Design the bracket that holds a sheet-metal apron to a table leg. The apron surrounds the table top, and one bracket sits at each of the four legs. Distances run inward from the apron wall's inner face, and heights from the underside of the leg's head plate.

- An M10 screw with a 20 mm washer comes up into the head plate at 25 mm. It can clamp the bracket against the underside.
- The head plate and the block on it end at 15 mm.
- The leg's face is at 38 mm, with a weld bead of up to 4 mm.
- An M6 screw enters through the wall from outside, 13 mm up. Nobody can reach behind the wall to hold a nut.
- The bracket must adjust 2 mm inward and outward, because the welded apron varies.
- Someone of 80 kg sitting near a corner puts about 600 N downward on one bracket.
- Dry rooms, 10 to 40 °C.
- We build 600 a year.

One screw is vertical and the other horizontal, so the bracket is an angle: 3 mm S235, laser cut, bent once and zinc plated. One leg lies under the head plate. The other stands 26 mm high in the gap beside it and holds a clinch nut in an 8.75 mm hole, so the M6 screw needs no hand behind the wall.

The flat leg must stop by 38 - 4 - 2 = 32 mm to stay off the weld when pushed inward. A closed slot for the M10 screw would itself reach 25 + 5.25 + 2 = 32.25 mm, with no metal left to close it. So the 10.5 mm slot is open at the end, and the leg is 31.5 mm long.

With the bracket slid fully outward, the washer's edge is 17 mm from the load, but there it lies over the slot. It first meets metal at 18.5 mm, where the bracket bends and 33.6 mm of its 44 mm width remains: 600 x 18.5 / (33.6 x 3² / 6) = 220 MPa, only 6% under the yield of 235. In 2 mm sheet it would be 496. The washer grips only part of the width, so this is to be tested.

The model, in build123d:

```python
"""Apron bracket.

x = 0 is the face that lies on the apron wall, and inward is -x. z = 0 is the bracket's underside,
3 mm below the underside of the head plate. LEG_TOP, which is that underside of the head plate,
and APRON_SCREW_Z are heights over the floor.
"""

from build123d import *

LEG_TOP = 614
APRON_NUT_HOLE = 8.75
APRON_SCREW_Z = 627
ANGLE_T, ANGLE_R, ANGLE_W, ANGLE_L, ANGLE_H = 3, 3, 44, 31.5, 26
ANGLE_Z = LEG_TOP - ANGLE_T
SLOT_W = 10.5
SLOT_END = 14


def bent_section(t, r, *outside):
    """Sheet of thickness t along a line of outside corners; the metal lies to its left."""
    with BuildLine() as line:
        FilletPolyline(*outside, radius=r + t)
        offset(amount=t, side=Side.LEFT)
    return Face(Wire(line.edges()))


with BuildPart() as angle:
    with BuildSketch(Plane.XZ):
        add(bent_section(ANGLE_T, ANGLE_R, (-ANGLE_L, 0), (0, 0), (0, ANGLE_H)))
    extrude(amount=ANGLE_W / 2, both=True)
    with BuildSketch(), Locations((-ANGLE_L, 0)):
        SlotOverall(2 * (ANGLE_L - SLOT_END), SLOT_W)
    extrude(amount=ANGLE_T, mode=Mode.SUBTRACT)
    with Locations(Plane.YZ), Locations((0, APRON_SCREW_Z - ANGLE_Z)):
        Hole(APRON_NUT_HOLE / 2)

result = angle.part
```
